- A metal thread for two plastic parts of a grinding jar: the blade nut and the drive coupler. One part should serve both, so 400,000 a year are needed.
- Datum: the end where the shaft enters.
- Shaft, at the coupler: 7.97 mm across at the datum, then a cone of 30 degrees to the axis down to 5.35 mm, then an M6 x 1 left-hand thread from 2.8 to 9 mm. The cone is the stop.
- Shaft, at the nut: the same thread, from 0.6 to 8.6 mm; no cone.
- Plastic round it: a hexagon, 12 mm across flats, on a 17.5 mm flange 3.5 mm thick; or a 14 mm hub on a 3 mm disc. Leave at least 1.5 mm of plastic at the sides. Neither body is under 12 mm long.
- Torque: 2 N m from plastic to metal in a jam, plus the pull of tightening.
- Wet surroundings.

Plastic threads would strip under repeated tightening, so the thread goes in stainless 304, headed and pierced from wire. The body is 8.5 mm across and leaves about 1.7 mm of plastic beside the hexagon's flats.

A knurl rolled on the body passes the torque. In a jam, 2 N m at 4.25 mm radius is 470 N; spread over about 170 mm² of surface, that is under 3 MPa on the plastic. A groove, 1.5 mm wide and 0.4 mm deep, keeps the insert from pulling out. An 11 mm flange gives a broad steel face at the entry.

The mouth is countersunk to match the shaft's cone, so the coupler stops there, steel on steel. Behind it a 6.2 mm recess, 3 mm deep in all, clears the start of the shaft's thread. The remaining 6.5 mm is tapped M6 left-hand. In the nut the countersink does nothing, but it does no harm, and one tool set makes both.

The model, in FreeCAD:

```python
"""Insert. The knurl on its body and its thread are drawn plain."""

from math import radians, tan
import FreeCAD as App
import Part
from FreeCAD import Vector

JOURNAL = 8
RUN_PLAY = 0.03
M6 = 6
RUN_OUT = 5.35
LEAD = tan(radians(30))  # the shaft's cone, on which the coupler stops
SHAFT_R = (JOURNAL - RUN_PLAY) / 2
LEAD_L = (SHAFT_R - RUN_OUT / 2) / LEAD
INSERT_D, INSERT_L, INSERT_FLANGE_D, INSERT_FLANGE_T = 8.5, 9.5, 11, 1.5
GROOVE_D, GROOVE_Z, GROOVE_W = 7.7, 5, 1.5
RECESS_D, RECESS_H = 6.2, 3  # clears the run-out of the shaft's thread
bored = True

groove_base = Vector(0, 0, GROOVE_Z)
groove = Part.makeCylinder(INSERT_D, GROOVE_W, groove_base).cut(
    Part.makeCylinder(GROOVE_D / 2, GROOVE_W, groove_base)
)
body = (
    Part.makeCylinder(INSERT_D / 2, INSERT_L)
    .fuse(Part.makeCylinder(INSERT_FLANGE_D / 2, INSERT_FLANGE_T))
    .removeSplitter()
    .cut(groove)
)
if bored:
    body = (
        body.cut(Part.makeCylinder(M6 / 2, INSERT_L))
        .cut(Part.makeCylinder(RECESS_D / 2, RECESS_H))
        .cut(Part.makeCone(SHAFT_R, RUN_OUT / 2, LEAD_L))
    )

result = body.removeSplitter()
Part.show(result)
```
